- Upper half of a clamp that holds a drone's arm tube between two plates. Datum: tube axis, at the clamp's middle.
- Tube: 28 mm outside, 0.8 mm wall. At half the places it has a 3 mm hole in its crown, where it must be kept from turning.
- Lower half: ends 0.25 mm below the axis. Its two M3 bolts rise 17.5 mm either side and reach 7 mm above the axis.
- Upper plate: underside 18 mm above the axis. M3 screws come down through it on the same two lines, to 11.5 mm above the axis.
- At the motor end the plate is 44 mm wide and stops 5 mm beyond the clamp's middle.
- Worst load: 284 N upward from the tube.
- Outdoors, in rain. 800 a year.

Eight hundred a year of one small block suits milling from 6061-T6, with anodising against the weather. One shape serves every place, so each cap has the 3 mm crown hole even where no pin is fitted.

The block is 42 mm wide and 8 mm long, inside the plate's 44 mm and its 5 mm overhang. It starts 0.25 mm above the axis, which leaves a 0.5 mm gap between the halves, so the bolts squeeze the tube before the halves can touch. Above the tube 4 mm of metal carries the lift straight into the plate.

Each side has one M3 thread right through. The clamp bolt fills its lower 6.75 mm and the plate screw its upper 6.5 mm, with 4.5 mm between their tips. At 17.5 mm from the axis the thread has 2 mm of metal towards the tube and 2 mm towards the outside.

Where the tube must not turn, a spring pin goes through the crown hole into the tube wall.

CAD program (build123d, mm):

```python
"""Clamp cap."""

from build123d import *

M3 = 3
TUBE_D = 28
CLAMP_W, CLAMP_H, CLAMP_T, CLAMP_GAP, CLAMP_BOLT, CLAMP_R = 42, 36, 8, 0.5, 17.5, 1
KEY_D = 3
LOW = (Align.CENTER, Align.CENTER, Align.MIN)
CUT = Mode.SUBTRACT


def rod(d, start, way, length, mode=Mode.ADD):
    with Locations(Plane(origin=start, z_dir=way)):
        Cylinder(d / 2, length, align=LOW, mode=mode)


def bore(d, start, way, length):
    rod(d, start, way, length, CUT)


def clamp_sketch():
    """Half of a split clamp for 28 mm tube; the gap lets the bolts squeeze it."""
    with BuildSketch() as sketch:
        with Locations((0, CLAMP_GAP / 2)):
            Rectangle(CLAMP_W, (CLAMP_H - CLAMP_GAP) / 2, align=(Align.CENTER, Align.MIN))
        fillet(sketch.vertices().group_by(Axis.Y)[-1], CLAMP_R)
        Circle(TUBE_D / 2, mode=CUT)
    return sketch.sketch


with BuildPart() as p:
    extrude(clamp_sketch(), CLAMP_T / 2, both=True)
    for x, d in ((CLAMP_BOLT, M3), (-CLAMP_BOLT, M3), (0, KEY_D)):
        bore(d, (x, 0, 0), (0, 1, 0), CLAMP_H)

result = p.part
```
